Cable crews bolt their earth lugs to this part, which brings the potential of a copper earth bus out through the wall of a switchgear bay. Take the bus's outer face and the axis of an M10 bolt through it as the datum: the bus is 6 mm thick and reaches 29.5 mm above and 59.5 mm below the axis, the wall's outer face is 18 mm in front, and its slot leaves 26 mm to each side and 56 mm up and down. The lugs have the NEMA two-hole pattern, 1/2-13 bolts 44.45 mm apart, here one above the other about the axis; a fault sends 12.5 kA through for 1 s, the air is damp, and the yearly need is 600.

The part is a plain copper block, sawn from bar, drilled and tapped. Copper matches the bus and makes a low-resistance joint without plating.

It is 33 mm thick, so its face stands 15 mm proud of the wall and a lug lies flat on it. At 50 x 110 mm it passes the slot with 1 mm to spare all round and backs a two-hole lug fully.

Both 1/2-13 holes are tapped right through the 33 mm. The M10 hole between them comes from the back and stops at 26 mm, so the front stays whole there. About 11 mm of copper remains between neighbouring holes.

The block overlaps the bus over 50 x 84.5 mm. Even if the fault current used that whole face evenly it would be 3 A/mm², so the bolt's pressure matters more than the section.

The part in CadQuery (millimetres):

```python
"""Ground pad."""

import cadquery as cq

NEMA_PITCH, NEMA_THREAD = 44.45, (12.7, 25.4 / 13)  # 1/2-13 UNC
GROUND_PAD = (33, 50, 110)

t, width, height = GROUND_PAD

result = (
    cq.Workplane("YZ")
    .rect(width, height)
    .extrude(t)
    .pushPoints([(0, -NEMA_PITCH / 2), (0, NEMA_PITCH / 2)])
    .circle(NEMA_THREAD[0] / 2)
    .cutBlind(t)  # NEMA two-hole pad, tapped
    .pushPoints([(0, 0)])
    .circle(10 / 2)
    .cutBlind(26)
)
```
